If its control fails, the carriage of a small linear axis runs into the end of its travel. A soft stop at each end has to catch it. One design should serve both ends.

- Energy: 0.57 J, arriving at 0.6 m/s.
- At the end of the normal stroke the oncoming face is 6.5 mm from the stop's seat, and must not touch. It may go on for 3.5 mm before hard parts meet.
- At one end the oncoming face covers the whole stop. At the other, where the bearing passes, it has a passage for the screw 10.5 mm wide, round above the screw and open below.
- Seat: a flat face with an 11 mm hole, which widens to 12.1 mm behind a lip 1.2 mm thick and is 3 mm deep in all.
- Round the stop there is room of 18 mm diameter.
- An 8 mm screw turns through the middle. At one end a bearing of 9 mm outside diameter must pass through as well, after the stop is fitted.
- It is fitted by hand and stays in place when the carriage backs away.
- Quantity: 12,000 a year, two to an axis.

The stop is a ring, because a screw and once a 9 mm bearing go through it. The bore starts at 9.4 mm and widens upward with the mould's draft.

A cushion 6 mm thick leaves 0.5 mm to the oncoming face at the end of the stroke. It is 15 mm across, with 1.5 mm around it to bulge into. In TPU of 95 Shore A I expect about 780 N/mm where the whole face is met. Then 0.57 J takes √(2 x 570 / 780) = 1.2 mm and peaks near 950 N. At the end with the open passage only about 60% of the face is met. Counting that part alone, at 470 N/mm, it takes √(2 x 570 / 470) = 1.6 mm and peaks near 730 N. Both are well inside the 3 mm left after first contact, and are to be tested.

It is injection moulded in one piece with its fastening. The spigot is 11.2 mm across, a light squeeze in the hole, and its barb of 11.8 mm springs out behind the lip. The barb has 0.3 mm to go on past its catch, so it snaps in surely.

The part in CadQuery (millimetres):

```python
"""Buffer. The cushion stands on z = 0, the barbed spigot points down."""

import math
import cadquery as cq

CORE_DRAFT = 2
MOUTH_D = 11
MOUTH_LIP = 1.2
LEAD_IN = 0.3
FLOAT_D = 9
LATCH_PLAY = 0.3  # how far each barb can go on past its catch
BUFFER_D, BUFFER_T, BUFFER_BORE = 15, 6, FLOAT_D + 0.4  # the floating bearing goes in through the far buffer
BUFFER_SPIGOT_L, BUFFER_GRIP, BUFFER_BARB = 2.5, 0.2, 0.4

neck, barb, catch = (MOUTH_D + BUFFER_GRIP) / 2, MOUTH_D / 2 + BUFFER_BARB, MOUTH_LIP + LATCH_PLAY
slope = math.tan(math.radians(CORE_DRAFT))

# half section through points (radius, z)
buffer = (
    cq.Workplane("XZ")
    .polyline([
        (BUFFER_BORE / 2, -BUFFER_SPIGOT_L),
        (neck - LEAD_IN, -BUFFER_SPIGOT_L),
        (barb, -catch - 0.2),
        (barb, -catch),
        (neck, -catch),
        (neck, 0),
        (BUFFER_D / 2, 0),
        (BUFFER_D / 2 - BUFFER_T * slope, BUFFER_T),
        (BUFFER_BORE / 2 + (BUFFER_SPIGOT_L + BUFFER_T) * slope, BUFFER_T),
    ])
    .close()
    .revolve(360, (0, 0), (0, 1))
)

# outer rim of the cushion
buffer = buffer.faces(">Z").edges(cq.selectors.RadiusNthSelector(-1)).fillet(0.2)

result = buffer
```
